A gripper is bolted to this moving plate of a wrist compensation unit and changed every few weeks, 800 plates a year, among coolant splashes. From the centre of the tool face, the gripper brings a 31.5 mm boss needing a 6 mm recess, M6 screws on the axes at radius 25, through whose threads a 4 mm key passes, and a 6 mm pin at 45 degrees on that circle. The upper side takes a 14.985 mm rod pilot, 2 mm deep, with an M6 thread for a countersunk screw, 7.03 mm pillar feet 10 mm long at (±23.25, ±23.25), 7.8 mm springs reaching 10 mm in at (25.5, 9) and its quarter turns, and a 5.98 mm magnet post, 6.5 mm in, at (27, −11), held by an M3×8 cap screw; it takes 483 N of pull, 500 N of push and 98 N sideways, 60 mm below.

The M6 threads wear at every gripper change, so the plate is 7075-T6, milled in two set-ups and hard anodised.

It is 12 mm thick. The 6 mm recess below and the 2 mm pilot seat above leave a 4 mm web for the rod screw, whose head is sunk just under the recess floor. The spring pockets and pillar seats, 10 mm deep, leave 2 mm. A 3.4 mm hole under each pillar lets the air out while it is pressed in, and later lets a drift in.

Rod and pillar seats are cut from the same side, which keeps the piston in line with the guides. The gripper's pin hole is 7 mm deep and has 1.4 mm of wall to the nearest pillar seat. Pressing that pillar in closes it slightly, so it is reamed to size afterwards. The M3 head sits 0.3 mm under the tool face.

The model, in CadQuery:

```python
"""Tool plate."""

import math

import cadquery as cq

WIDTH = 63
CORNER_R = 7
PLATE_H = 12
EDGE = 0.5  # chamfer on outer edges
SEAM = 0.2  # chamfer at both mouths of the M6 threads
LEAD_IN = 0.3  # chamfer at the mouths of seats and pockets
FLANGE_PCD = 50
FLANGE_THREAD = 6
FLANGE_HOLE = 6.6
BOSS_D = 31.5  # H7, the recess for the gripper's boss
FLANGE_PIN_D = 6  # H7
FLANGE_PIN_ANGLE = 45
FLANGE_PIN_DEPTH = 7  # in the tool plate; this hole is sized last, after the pillar beside it is pressed in
RECESS_DEPTH = 6  # the depth in ISO 9409-1
ROD_SEAT_D = 15  # H7, bored in one clamping with the pillars' seats
ROD_SEAT = 2
ROD_SINK_D = 13.7  # sinks the head under the floor of the centring recess
GUIDE_AT = (23.25, 23.25)
PILLAR_SEAT_D = 7  # H7
PILLAR_SEAT = 10
PILLAR_VENT_D = 3.4  # lets the air out of the seat, and a drift in
SPRING_AT = (25.5, 9)
SPRING_POCKET_D = 8.5
SPRING_IN_PLATE = 10
POST_AT = (27, -11)
POST_SEAT_D = 6  # H7
POST_SEAT = 6.5
POST_SCREW_HOLE = 3.4
POST_HEAD_ROOM = 6.5
POST_SCREW_Z = 3.3  # its head bears here


def turned(point, angle):
    """The point, turned about the unit's axis."""
    x, y = point
    c, s = math.cos(math.radians(angle)), math.sin(math.radians(angle))
    return (x * c - y * s, x * s + y * c)


def around(point, count=4):
    """The point, and its copies turned evenly about the unit's axis."""
    return [turned(point, 360 * k / count) for k in range(count)]


FLANGE_HOLES = around((FLANGE_PCD / 2, 0))
FLANGE_PINS = around(turned((FLANGE_PCD / 2, 0), FLANGE_PIN_ANGLE), 2)
GUIDES = around(GUIDE_AT)
SPRINGS = around(SPRING_AT)


def from_below(points):
    """Places for holes that are drilled upward, in the coordinates of the underside."""
    return [(x, -y) for x, y in points]


top = cq.Workplane("XY", origin=(0, 0, PLATE_H))
underside = cq.Workplane(cq.Plane(origin=(0, 0, 0), xDir=(1, 0, 0), normal=(0, 0, -1)))

plate = (
    cq.Workplane("XY")
    .box(WIDTH, WIDTH, PLATE_H, centered=(True, True, False))
    .edges("|Z")
    .fillet(CORNER_R)
    .faces("|Z")
    .edges()
    .chamfer(EDGE)
)

# the wide, shallow seats: their mouths are the largest circles on their faces
plate = (
    plate.copyWorkplane(top)
    .pushPoints([(0, 0)])
    .hole(ROD_SEAT_D, ROD_SEAT)
    .faces(">Z")
    .edges(cq.selectors.RadiusNthSelector(-1))
    .chamfer(LEAD_IN)
)
plate = (
    plate.copyWorkplane(underside)
    .pushPoints([(0, 0)])
    .hole(BOSS_D, RECESS_DEPTH)
    .faces("<Z")
    .edges(cq.selectors.RadiusNthSelector(-1))
    .chamfer(EDGE)
)

# holes drilled from the top
plate = (
    plate.copyWorkplane(top)
    .pushPoints(GUIDES)
    .cskHole(PILLAR_SEAT_D, PILLAR_SEAT_D + 2 * LEAD_IN, 90, PILLAR_SEAT)
    .pushPoints(GUIDES)
    .hole(PILLAR_VENT_D)
    .pushPoints([POST_AT])
    .cskHole(POST_SEAT_D, POST_SEAT_D + 2 * LEAD_IN, 90, POST_SEAT)
    .pushPoints(SPRINGS)
    .cskHole(SPRING_POCKET_D, SPRING_POCKET_D + 2 * LEAD_IN, 90, SPRING_IN_PLATE)
    .pushPoints(FLANGE_HOLES)
    .cskHole(FLANGE_THREAD, FLANGE_THREAD + 2 * SEAM, 90, PLATE_H)
)

# holes drilled from below
plate = (
    plate.copyWorkplane(underside)
    .pushPoints(from_below(FLANGE_HOLES))
    .cskHole(FLANGE_THREAD, FLANGE_THREAD + 2 * SEAM, 90, PLATE_H)
    .pushPoints(from_below([POST_AT]))
    .cboreHole(POST_SCREW_HOLE, POST_HEAD_ROOM, POST_SCREW_Z, PLATE_H)
    .pushPoints(from_below(FLANGE_PINS[:1]))
    .cskHole(FLANGE_PIN_D, FLANGE_PIN_D + 2 * LEAD_IN, 90, FLANGE_PIN_DEPTH)
    .copyWorkplane(underside.workplane(offset=-RECESS_DEPTH))
    .pushPoints([(0, 0)])
    .cskHole(FLANGE_HOLE, ROD_SINK_D, 90, PLATE_H)
)

result = plate
```
